The left leg of a desk robot, 200 a year, hangs inside the torso and must swing 5 degrees each way. Datum: the floor below its own middle, with the hip axis 123.5 mm up. A pin on that axis enters from outboard, 9.96 mm thick as far as 4.3 inboard and 5.96 mm from 5.8 on. A spring pushes the leg inboard with 32 N from 6.3 against a washer at 7.5. Above it is a block with its underside 2.5 mm above the axis. Its top enters a pocket in that block, 17 mm wide front to back and up to 7.3 mm above the axis, from 8 inboard to 8.2 outboard; upright corners of 3.2 mm radius narrow the pocket to 14 mm at the leg's inboard face. Screw tips stand 15 mm ahead, 54 mm below the axis; the back wall is 19 mm behind, down to 63 mm. The foot's top is at 8 mm, with a boss 12.3 mm wide from 7.7 ahead to 9 behind, and takes an M3 screw from each side, 3.6 behind and 12 up. The leg may carry 50 N.

A channel open at the back is light, gives the pin two walls to run through and lets the foot's boss sit inside. It is laser cut from 1.2 mm 5052 sheet, which bends cleanly to a 1.2 mm inner radius, and formed over a mandrel because the inside is only 12.6 mm wide and over 20 mm deep.

The hip bores, 10.1 mm outboard and 6.1 mm inboard, are drilled after forming so that they line up. The smaller one leaves the inboard wall as a seat for the spring. Each side wall ends in a round head of 7 mm radius that fits the pocket and keeps the leg near the axis while the pin goes in.

The front face lies 9.4 mm ahead of the axis, and the rear edge tapers from 12.6 mm to the head, so the leg clears screws and back wall for about 5.7 degrees each way. The lower edge stops 0.5 mm above the foot, which lets the foot tilt a little. Oval knee holes lie across both bends.

The part in FreeCAD (millimetres):

```python
"""Left leg."""

import math
import FreeCAD as App
import Part
from FreeCAD import Vector

M3_CLEAR = 3.2
LEAD_IN = 0.3
AXIS_Z = 123.5
TORSO_D = 40
PIN_D = 10
JOURNAL_D = 6
LEG_W = 15
LEG_T = 1.2
LEG_R = 1.2
LEG_FRONT, LEG_TOP = -9.4, AXIS_Z + 1  # they run up inside the torso to the cross axis
HIP_R = 7  # each flange ends in a round head about that axis
HIP_PLAY = 0.1  # on the bores, which are drilled in line
ANKLE_GAP = 0.5  # under the leg, so that the foot can tilt
CALF = [(13.2, 8.5), (13, 15), (11.6, 22), (9.9, 27.5), (9.3, 32), (9.8, 37), (11.3, 44.5), (12.6, 57)]  # rear edge, (y, z)
THIGH = [(12.6, 75), (HIP_R, AXIS_Z)]  # the same edge inside the torso
KNEE_Z, KNEE_W, KNEE_H = 32, 7.5, 10.2
ANKLE_Y, ANKLE_Z = 3.6, 12
FOOT_H = 8
LEG_BOTTOM = FOOT_H + ANKLE_GAP
BEND_K = 0.38
LEG_BEND = math.pi / 2 * (LEG_R + BEND_K * LEG_T)


def bore(d, depth, top, down, lead_in=LEAD_IN):
    """A flat-bottomed hole with a lead-in, down from top."""
    hole = Part.makeCylinder(d / 2, depth, top, down)
    if lead_in:
        hole = hole.fuse(Part.makeCone(d / 2 + lead_in, d / 2, lead_in, top, down))
    return hole


def flange_outline():
    """A leg's side, in (y, z), from its front face to its rear edge."""
    calf = Part.BSplineCurve()
    calf.interpolate(
        Points=[Vector(0, y, z) for y, z in CALF + THIGH[:1]],
        InitialTangent=Vector(0, 0, 1),
        FinalTangent=Vector(0, -0.06, 1),
    )

    # the lower rear corner is rounded: find the centre that lies r from the calf
    r = 1
    center = Vector(0, CALF[0][0] - r, LEG_BOTTOM + r)
    for _ in range(8):
        u = calf.parameter(center)
        center.y += center.distanceToPoint(calf.value(u)) - r
    u = calf.parameter(center)
    heel_start = center - Vector(0, 0, r)
    heel_mid = center + Vector(0, 1, -1) * (r / math.sqrt(2))

    thigh = [Vector(0, y, z) for y, z in THIGH]
    head_end = Vector(0, -math.sqrt(HIP_R**2 - (LEG_TOP - AXIS_Z) ** 2), LEG_TOP)
    front_top = Vector(0, LEG_FRONT, LEG_TOP)
    front_bottom = Vector(0, LEG_FRONT, LEG_BOTTOM)
    return Part.Face(Part.Wire([
        calf.toShape(u, calf.LastParameter),
        Part.LineSegment(thigh[0], thigh[1]).toShape(),
        Part.Arc(thigh[1], Vector(0, 0, AXIS_Z + HIP_R), head_end).toShape(),
        Part.LineSegment(head_end, front_top).toShape(),
        Part.LineSegment(front_top, front_bottom).toShape(),
        Part.LineSegment(front_bottom, heel_start).toShape(),
        Part.Arc(heel_start, heel_mid, calf.value(u)).toShape(),
    ]))


def knee_cut():
    """The oval knee hole of the flat blank, as it lies round the bend at +x."""
    corner = Vector(LEG_W / 2 - LEG_T - LEG_R, LEG_FRONT + LEG_T + LEG_R, KNEE_Z)
    near, deep = LEG_R / 2, LEG_T + LEG_R
    sections = []
    for k in range(5):
        a, along = math.radians(22.5 * k - 90), (k / 4 - 0.5) * LEG_BEND
        out = Vector(math.cos(a), math.sin(a), 0)
        up = Vector(0, 0, KNEE_H / 2 * math.sqrt(1 - (2 * along / KNEE_W) ** 2))
        p, q = corner + out * near, corner + out * (near + deep)
        sections.append(Part.makePolygon([p - up, q - up, q + up, p + up, p - up]))
    parts = [Part.makeLoft(sections, True, False, False, 8)]

    start = math.asin(LEG_BEND / KNEE_W)  # where the oval leaves the bend
    for out, away in ((Vector(0, -1, 0), Vector(-1, 0, 0)), (Vector(1, 0, 0), Vector(0, 1, 0))):
        center = corner + out * near - away * (LEG_BEND / 2)
        oval = Part.Ellipse(center + Vector(0, 0, KNEE_H / 2), center + away * (KNEE_W / 2), center)
        arc = oval.toShape(start, math.pi - start)
        chord = Part.LineSegment(oval.value(math.pi - start), oval.value(start)).toShape()
        parts.append(Part.Face(Part.Wire([arc, chord])).extrude(out * deep))
    return parts


def rounded_block(width, front, radius):
    """A block as high as the channel, with its two upright front edges rounded."""
    block = Part.makeBox(width, TORSO_D, AXIS_Z + 2 * HIP_R - FOOT_H, Vector(-width / 2, front, FOOT_H))
    edges = [e for e in block.Edges if abs(e.CenterOfMass.y - front) < 0.01 and e.BoundBox.ZLength > 1]
    return block.makeFillet(radius, edges)


# a channel, open at the back
leg = rounded_block(LEG_W, LEG_FRONT, LEG_R + LEG_T)
leg = leg.cut(rounded_block(LEG_W - 2 * LEG_T, LEG_FRONT + LEG_T, LEG_R))

side = flange_outline().translated(Vector(-LEG_W, 0, 0)).extrude(Vector(2 * LEG_W, 0, 0))
leg = leg.common(side)

for part in knee_cut():
    leg = leg.cut(part)
    leg = leg.cut(part.mirror(Vector(0, 0, 0), Vector(1, 0, 0)))

for s, d in ((1, PIN_D), (-1, JOURNAL_D)):  # the pin's shank passes the outer flange; its spring bears on the inner one
    hip = Vector(s * (LEG_W - LEG_T) / 2 + LEG_T / 2, 0, AXIS_Z)
    leg = leg.cut(bore(d + HIP_PLAY, LEG_T, hip, Vector(-1, 0, 0)))
    ankle = Vector(s * LEG_W / 2, ANKLE_Y, ANKLE_Z)
    leg = leg.cut(bore(M3_CLEAR, LEG_T, ankle, Vector(-s, 0, 0), 0))

result = leg.removeSplitter()
Part.show(result)
```
